When a cryopump warms up, the gas it has frozen must leave its vessel through a relief valve. The valve lies on its side above the vessel's base plate. Design the pipe between them. Datum: the pipe's vertical axis at the plate's outer face.

- Base plate: 304, 12 mm thick, 18.1 mm hole. The pipe ends flush with the inner face.
- Relief valve: 304, axis level and 37 mm above the plate. Its socket is 18.1 mm across and 5 mm deep, with the floor 51 mm from the vertical axis.
- A mesh filter 15 mm across goes 10 mm into the pipe's lower end.
- Both ends are joined gas-tight for good.
- Flow: 50 l/min of purge nitrogen at up to 60 °C, without noticeable pressure loss, as the valve opens at 0.16 bar.
- Otherwise high vacuum inside and 1 bar outside.
- 400 a year.

One bent tube does this job with a weld at each end. A bought elbow with tube tails would add two more welds that could leak into the vacuum.

The tube is 304, 18 mm outside with a 1.5 mm wall, so its 15 mm bore takes the filter. At 50 l/min the gas moves at 833 cm³/s / 1.77 cm² = 4.7 m/s, which costs less than a thousandth of a bar.

It is bent over a mandrel, which keeps the bore round. The radius is 30 mm, or 1.7 diameters. That leaves 7 mm of straight tube above the plate and 16 mm in front of the valve, so both welds run round a true circle. Below the bend, 19 mm is straight, enough for the filter's 10 mm.

The outside of the bend thins to about 1.5 × 30 / 39 = 1.15 mm. Under 1 bar the stress there is below 1 N/mm².

CAD program (build123d, mm):

```python
"""Relief elbow."""

from build123d import *

BASE_Z = 420
BASE_T = 12
ELBOW_AT, ELBOW_D, ELBOW_WALL, ELBOW_R = (10, -126), 18, 1.5, 30
RELIEF_X = 56
RELIEF_Z = 457
RELIEF_SOCKET = 5

rise, run = RELIEF_Z - BASE_Z, RELIEF_X + RELIEF_SOCKET - ELBOW_AT[0]
with BuildPart() as p:
    with BuildLine(Plane.XZ):
        FilletPolyline((0, -BASE_T), (0, rise), (run, rise), radius=ELBOW_R)
    with BuildSketch(Plane.XY.offset(-BASE_T)):
        Circle(ELBOW_D / 2)
        Circle(ELBOW_D / 2 - ELBOW_WALL, mode=Mode.SUBTRACT)
    sweep()

result = p.part
```
